In a robot's wrist, a short gear shaft has to be moved a few tenths of a millimetre toward its mate at assembly and then locked. Your part holds that shaft's bearing and does the moving. Two per robot, 2,000 a year.

It goes into a 40 mm bore in an aluminium cheek. Depths are from the cheek's face. The bore is 18.5 deep, with a 0.5 mm shim on its floor. The bearing (15 x 35 x 15.9) stands on that shim, from 18 up to 2.1, and a second 0.5 mm shim lies on its outer ring. The bore's centre is 0.4 mm beside the gear's true axis, square to the line between the gears.

Two M5 screws in the cheek, 25 mm either side, have 15 mm washers that can press on your part. The gears push the bearing outward with about 200 N. The shaft, 18 mm thick, comes out through the face. Its mate, a gear 52.5 mm across with its centre 35.6 mm from the shaft's, overhangs your part: its hub, 38 mm across, turns 0.8 mm above the cheek's face, and its teeth 2 mm above.

Turning an eccentric ring moves the shaft finely, and it can be clamped at any angle, so that is what this is. The bore lies 0.4 mm off the outside. Because the cheek's bore is offset by as much, the shaft starts on its true axis and can move up to 0.4 mm toward its mate or away.

I turn it from C45 tube, 39.96 mm outside, and bore it off centre on the mill. The bearing's seat is 35.01 mm, a sliding fit, since the shims must be changed. The wall is just over 2 mm at its thinnest, which steel stands and a softer metal might not.

A 1.9 mm lip with a 30 mm hole closes the outer end and takes the 200 N. The sleeve is 18 mm long and stands 0.3 mm proud of the cheek, clear of the shim below. The washers therefore press lip, shims and bearing together. The mate's hub clears it by 0.5 mm. Two notches in the face take a pin spanner while the mate is off. Once on, the mate covers the notch on its side, so the last setting is made with a small drift in the other.

CAD program (CadQuery, mm):

```python
"""Cross sleeve. Its lip takes the thrust of the bevel gear on its shaft. The shims on both sides of the bearing set that gear, and leave the sleeve proud, so that its two clamps bite.
z runs outward from the sleeve's inner end, which lies 17.7 below the cheek's face."""

import cadquery as cq

EASY = 0.04  # a pilot or a sliding seat is so much smaller
RELIEF = 0.3  # on the one of two faces that must not bear
ECCENTRIC, SLEEVE_WALL = 0.4, 2.5  # the sleeves and pins that set the wrist's meshes


def sliding(d):
    """The seat of a standing outer ring that must float or be shimmed, H6."""
    return round(d + 0.01, 2)


def sleeved(d):
    """The bore that takes a bearing in its eccentric sleeve."""
    return d + 2 * SLEEVE_WALL


SHIM = 0.5
FORK_FLOOR = 51
CROSS_SEAT_Y = 33
CROSS_BEARING_W = 15.9
CROSS_SLEEVE_Y = (CROSS_SEAT_Y + RELIEF, FORK_FLOOR + RELIEF)


def eccentric_sleeve(bearing_d, length, *bores):
    """Its bore lies toward +x. It is turned by its notches, and so moves the shaft into mesh."""
    outside = sleeved(bearing_d) - EASY
    sleeve = cq.Workplane("XY").circle(outside / 2).extrude(length).edges("%CIRCLE").chamfer(0.3)
    for d, end in bores:
        sleeve = sleeve.cut(cq.Workplane("XY").center(ECCENTRIC, 0).circle(d / 2).extrude(end))
    sleeve = sleeve.faces("<Z").edges(cq.selectors.RadiusNthSelector(0)).chamfer(0.3)
    notches = cq.Workplane("XY").workplane(offset=length).rect(4, 2 * outside).extrude(-1)
    return sleeve.cut(notches)


foot, top = CROSS_SLEEVE_Y

result = eccentric_sleeve(35, top - foot, (sliding(35), CROSS_SEAT_Y + CROSS_BEARING_W + SHIM - foot), (30, top - foot))
```
